Between the two wheels of a pool robot's left track there is an open space that would collect leaves and fingers; this piece closes it and is seen from the side. Take the rear axle as origin, x along the line to the front axle at 252, and depth outward from the track's inner edge. The track is 40 wide, and its inner face runs round radii of 50 and 42 on the two axles. Teeth 2.5 high stand on that face from depth 13 to 36. The wheels' discs turn at radii of 52.5 and 44.5, with rims ending at depth 42.3. The side frame offers two bosses, 8 mm across at the root and 7.5 at the tip, at x 70 and 187 on the axle line, ending at depth 11. Each has a blind pilot hole of 2.3 mm, 10 deep, for a thread-forming screw 2.9 x 9.5. The piece carries no working load, but gets knocks, sun and chlorinated water. We need 30,000 a year.

This is a visible panel in the sun, so it is moulded in ASA. Its outline follows its moving neighbours: 0.6 mm inside the track and 0.5 mm outside each wheel disc. That is close enough to keep leaves out without rubbing.

The face is 2.2 mm thick and lies level with the track's outer edge. Round each wheel it rises 1.6 mm in an arc, toward the level of the disc's rim. A skirt 2 mm thick runs inward all round, 3 mm in from the edge and so 1.1 mm clear of the track's teeth, and stiffens the panel against knocks.

The bosses end 29 mm below the face, so two hollow posts reach down to them. The screws sit at the bottom of these posts, and a short 9.5 mm screw does. A shallow dish, about 3.4 mm deep, lies in the lower half of the face. The wall follows it on the inside, 2.2 mm thick in the middle and about 1.5 mm near the dish's two ends, so there is no thick spot to sink there.

Nor is there one round the wheels. The rim outside the skirt rises there with the face, and with a flat underside it would be 3.8 mm thick and likely to sink. So its underside rises by 1.6 mm too, which keeps it at 2.2 mm. The bevel along the panel's edge starts above that underside, at depth 39.6, so the gaps to the track and the discs are the same there.

CAD program (CadQuery, mm):

```python
"""Left side cover. The rear axle is the origin, x runs toward the front axle and z outward; as the mirror image of the right cover, it has y pointing down."""

import math
import cadquery as cq

DRAFT = 0.7  # degrees, on every moulded wall that has no other
SMALL_HOLE = 3.3
REAR, FRONT = (-121, 56), (131, 48)
REAR_RIM = 50
FRONT_RIM = 42
TRACK_Y = 103
TRACK_WIDTH = 40
WHEELBASE = math.dist(REAR, FRONT)
WRAP = math.asin((REAR_RIM - FRONT_RIM) / WHEELBASE)
FRAME_Y = 92
FRAME_STATIONS = (70, 187)
COVER_SEAT = 22
WHEELS = ((0, REAR_RIM), (WHEELBASE, FRONT_RIM))


def post(d, z0, z1, x, draft=DRAFT):
    """A round boss or core pin: d across at z0, narrowing toward z1."""
    if not draft:
        return cq.Workplane(origin=(x, 0, z0)).circle(d / 2).extrude(z1 - z0)
    height = abs(z1 - z0)
    cone = cq.Solid.makeCone(
        d / 2,
        d / 2 - height * math.tan(math.radians(draft)),
        height,
        cq.Vector(x, 0, z0),
        cq.Vector(0, 0, math.copysign(1, z1 - z0)),
    )
    return cq.Workplane(obj=cone)


COVER_Z, COVER_ARC = FRAME_Y + COVER_SEAT - TRACK_Y, 1.6  # the arcs round the wheels stand so far proud


def side_cover():
    """As on the right side: x along the frame, y up, z outward."""

    def outline(grow):
        """The corners between the wheels, with the long sides along the tangents to both rims."""
        x0, x1 = 21 - grow, WHEELBASE - 19 + grow
        y0, y1 = ((REAR_RIM + grow - 0.6 - x * math.sin(WRAP)) / math.cos(WRAP) for x in (x0, x1))
        return [(x0, -y0), (x1, -y1), (x1, y1), (x0, y0)]

    def plate(grow, z0, z1, draft):
        lean = abs(z1 - z0) * math.tan(math.radians(draft))
        body = (
            cq.Workplane(origin=(0, 0, z0))
            .polyline(outline(grow)).close()
            .workplane(offset=z1 - z0)
            .polyline(outline(grow - lean)).close()
            .loft(ruled=True)
        )
        for x, r in WHEELS:
            body = body.cut(post(2 * (r + 3 - grow), z0, z1, x, -draft))
        return body

    def dent(grow):
        return (
            cq.Workplane("XZ")
            .moveTo(-88, 0)
            .threePointArc((0, 9 + grow), (88, 0))
            .close()
            .revolve(360, (0, 0, 0), (1, 0, 0))
            .translate((128.5, -21, TRACK_WIDTH + 5.6))
        )

    def face(depth):
        """What lies under the cover's face, which rises in an arc round each wheel."""
        z = TRACK_WIDTH - depth
        body = cq.Workplane(origin=(0, 0, 20)).box(WHEELBASE, 120, z - 20, centered=(False, True, False))
        for x, r in WHEELS:
            rise = cq.Solid.makeCone(r + 15.5, r + 9, COVER_ARC + 1, cq.Vector(x, 0, z - 1), cq.Vector(0, 0, 1))
            body = body.union(cq.Workplane(obj=rise).edges(">Z").fillet(4))
        return body

    cover = (
        plate(0, TRACK_WIDTH - 3, TRACK_WIDTH - 0.4, 0)
        .union(plate(0, TRACK_WIDTH - 0.4, TRACK_WIDTH + 2, 25).intersect(face(0)))  # the bevel starts above the raised underside
        .cut(face(2.2))  # the rim's underside rises with the face round each wheel
        .union(plate(-3, TRACK_WIDTH - 0.3, 28, DRAFT))  # skirt
        .cut(plate(-5, 28, TRACK_WIDTH, DRAFT).intersect(face(2.2)).cut(dent(2.2)))
    )
    for x in FRAME_STATIONS:
        cover = cover.union(post(10.4, COVER_Z, TRACK_WIDTH - 1, x, -DRAFT))
    cover = cover.cut(dent(0))
    for x in FRAME_STATIONS:
        cover = cover.cut(post(6.2, COVER_Z + 2.2, TRACK_WIDTH, x, -DRAFT)).cut(post(SMALL_HOLE, 0, 20, x, 0))
    return cover


result = side_cover().mirror("XZ")
```
